- Takes the motion of a horizontal knob shaft to two upright cam sleeves in a microscope head.
- Datum: where the shaft's axis crosses the vertical post this gear turns on; heights run up.
- Ratio: 240 degrees at the shaft gives 288 degrees at the sleeves.
- On the shaft: an acetal bevel pinion, module 0.8, 24 teeth, its cone's apex at the datum.
- On the sleeves: acetal spur gears, module 0.8, 40 teeth, 20 degrees, at 30.4 mm centres. Their axes lean 6 degrees from the post; where they mesh, their teeth lie 12.0 to 15.1 mm up.
- Post: 4.92 mm across, free between shoulders at 6.43 and 15.59 mm.
- Load: 0.15 N·m at the shaft if the zoom binds.
- Humid rooms, up to 40 °C.
- 4,000 a year.

The centre distance gives 36 spur teeth, and the ratio then needs 18 bevel teeth: 240 x 24/18 x 36/40 = 288. I mould both gears as one piece, so nothing between them can slip. Both mates are acetal, so this one is nylon, as unlike plastics wear less on each other.

Nylon swells. In humid rooms PA6 grows about 1.4 percent, so a 15 mm radius grows 0.2 mm. The 6-degree lean takes about another 0.1 mm across the face, and warming to 40 °C some 0.05 mm. That is more than the normal 0.2 mm root clearance. I set the spur teeth 0.2 mm deeper, which doubles it and leaves only about 0.05 mm, and thin them by 0.18 mm for backlash.

The spur face is 4 mm wide, from 11.5 to 15.5 mm up, and covers the leaning teeth fully. A recess in the top leaves a 2 mm web, so the moulding cools more evenly. The bore is cored small and reamed to 5 mm. End play on the post is 0.2 mm in all.

The model, in CadQuery:

```python
"""Transfer gear."""

from math import acos, atan2, cos, degrees, pi, radians, sin, tan
import cadquery as cq

LEAN = 6
FOCUS_Z, WORKING = -152, 105.5
GEAR_AT = 77.5
MODULE = 0.8
TRANSFER_TEETH = 36
WHEEL_TEETH = 18
PINION_TEETH = 24
RING_W, TRANSFER_W, SPUR_THIN, BEVEL_THIN, BEVEL_TOE = 3, 4, 0.18, 0.1, 0.68
TRANSFER_SHIFT = -0.2  # profile shift of the transfer gear's spur teeth: room for its nylon to swell
SHAFT_Z = 19
POST_D = 5


def polar(r, angle):
    return r * cos(radians(angle)), r * sin(radians(angle))


RING_CENTRE_Z = FOCUS_Z + (WORKING + GEAR_AT + RING_W / 2) * cos(radians(LEAN))
SPUR_Z = RING_CENTRE_Z + 1 - TRANSFER_W / 2 - SHAFT_Z  # the spur teeth's underside, above the shaft


def flank(module, teeth, thin, shift=0):
    """Root, middle and tip of a 20 degree involute: height over the pitch circle, and half the tooth's thickness there."""
    r = module * teeth / 2
    involute = lambda radius: tan(a := acos(min(1, r * cos(radians(20)) / radius))) - a
    half = (pi * module - 2 * thin) / 4 + shift * tan(radians(20))
    return [(h, (r + h) * (half / r + involute(r) - involute(r + h))) for h in (shift - 1.25 * module, shift, shift + module)]


def spur_flank(module, teeth, thin, shift=0):
    r = module * teeth / 2
    return [(r + h, degrees(t / (r + h))) for h, t in flank(module, teeth, thin, shift)]


def bevel_flank(teeth, mate):
    """A bevel gear's flank, seen from the apex in the plane of its pitch circle."""
    r, apex, cone = MODULE * teeth / 2, MODULE * mate / 2, atan2(teeth, mate)
    return [((r + h * cos(cone)) * apex / (apex - h * sin(cone)), degrees(t / (r + h * cos(cone))))
            for h, t in flank(MODULE, teeth / cos(cone), BEVEL_THIN)]


def toothed(flank_points, angles, z):
    """The closed outline of teeth at these angles, at height z."""
    arcs = [[polar(r, angle + way * half) for r, half in flank_points[::-way]] for angle in angles for way in (-1, 1)]
    outline = cq.Workplane("XY", origin=(0, 0, z)).moveTo(*arcs[0][0])
    for i, (start, middle, end) in enumerate(arcs):
        if i > 0:
            outline = outline.lineTo(*start)
        outline = outline.threePointArc(middle, end)
    return outline.close()


def all_round(teeth):
    return [360 * k / teeth for k in range(teeth)]


def bevel(teeth, mate, heel):
    """Teeth that taper toward the apex at the origin, and run on straight from the pitch circle to the heel."""
    apex, points = MODULE * mate / 2, bevel_flank(teeth, mate)
    toe, pitch = [toothed([(r * f, half) for r, half in points], all_round(teeth), apex * f) for f in (BEVEL_TOE, 1)]
    taper = cq.Solid.makeLoft([toe.val(), pitch.val()], True)
    return cq.Workplane(obj=taper).union(pitch.extrude(heel - apex))


def transfer_moulding():
    spur = toothed(
        spur_flank(MODULE, TRANSFER_TEETH, SPUR_THIN, TRANSFER_SHIFT), all_round(TRANSFER_TEETH), SPUR_Z
    ).extrude(TRANSFER_W)
    recess = (
        cq.Workplane("XZ", origin=(0, 0, SPUR_Z))
        .polyline([(4, TRANSFER_W), (4.2, 2), (10.6, 2), (10.8, TRANSFER_W)])
        .close()
        .revolve(360, (0, 0, 0), (0, 1, 0))
    )
    return bevel(WHEEL_TEETH, PINION_TEETH, SPUR_Z).union(spur).cut(recess)


bore = cq.Workplane("XY").circle(POST_D / 2).extrude(SPUR_Z + TRANSFER_W + 1)

result = transfer_moulding().cut(bore)
```
